- Holds an encoder's ring magnet on a robot joint's pulley. The magnet covers the joint's bolts, so it must come off for service without being broken.
- Datum: joint axis; z = 0 is the magnet's underside.
- Magnet: 20 × 34.5 × 2 mm, brittle, bonded on. A sensor passes 0.4 mm above it, and that gap may change by 0.2 mm.
- The pulley's pocket: thread M35 × 0.5 from z = 0 to −2.7; a 34 mm bore in the last millimetre above its floor at z = −4.6.
- Six bolt heads on a 20 mm circle, 5.5 mm across, stand up to 3 mm above that floor.
- A bundle of cables comes up the middle through a 12.4 mm bore.
- 900 a year.

The magnet has to run true and flat, yet come off whole. I bond it to a threaded ring, which unscrews with the magnet on it.

A fine thread centres poorly, so a 33.96 mm pilot below it does that job, with 0.04 mm of play. The ring seats on the pocket's floor, which sets the magnet's height. A lip of 19.96 mm, 1.2 mm high, centres the magnet on top.

Underneath, a 27 mm recess clears the bolt heads, whose outer edges lie at 12.75 mm radius. The deck over them is 1.2 mm thick and passes 0.4 mm above the heads. The bore is 17 mm with a broken edge, wider than the cables' own way, so they don't rub on it.

A slot 3 mm wide across the lip takes a key, so the magnet itself is never gripped. The carrier is turned and threaded from 6061 bar, its slot milled, then anodised.

CAD program (CadQuery, mm):

```python
"""Magnet carrier."""

import cadquery as cq

LEAD_IN = 0.4
PLAY = 0.04
BOND_GAP = 0.02  # all round the lip, for the magnet's adhesive


class SMALL_MAGNET:
    bore = 20


class CARRIER:
    thread = 35
    thread_long = 2.7
    pilot = 34
    high = 4.6
    deck = 1.2
    skirt = 27
    bore = 17
    lip = 1.2
    slot = 3
    room = 0.2


def half_section(*points):
    """The outline of a turned piece, as (radius, z)."""
    return cq.Workplane("XZ").polyline(points).close()


def carrier_outside():
    """From the lip that centres the magnet to the end that seats in the pulley; z = 0 is the magnet's seat."""
    lip, r, pilot, c = (SMALL_MAGNET.bore - 2 * BOND_GAP) / 2, CARRIER.thread / 2, (CARRIER.pilot - PLAY) / 2, 0.3
    return [(lip - 0.2, CARRIER.lip), (lip, CARRIER.lip - 0.2), (lip, 0), (r - c, 0), (r, -c), (r, c - CARRIER.thread_long), (r - c, -CARRIER.thread_long), (pilot, -CARRIER.thread_long),
            (pilot, c - CARRIER.high), (pilot - c, -CARRIER.high)]


def carrier_inside():
    """From that end: room for the bolts' heads, and the bore."""
    return [(CARRIER.skirt / 2, -CARRIER.high), (CARRIER.skirt / 2, -CARRIER.deck), (CARRIER.bore / 2, -CARRIER.deck), (CARRIER.bore / 2, CARRIER.lip - LEAD_IN), (CARRIER.bore / 2 + LEAD_IN, CARRIER.lip)]


section = half_section(*carrier_outside(), *carrier_inside())
carrier = section.revolve(360, (0, 0), (0, 1))
slot = (
    cq.Workplane("XY", origin=(0, 0, CARRIER.room))
    .box(CARRIER.thread, CARRIER.slot, CARRIER.lip, centered=(True, True, False))
)

result = carrier.cut(slot)
```
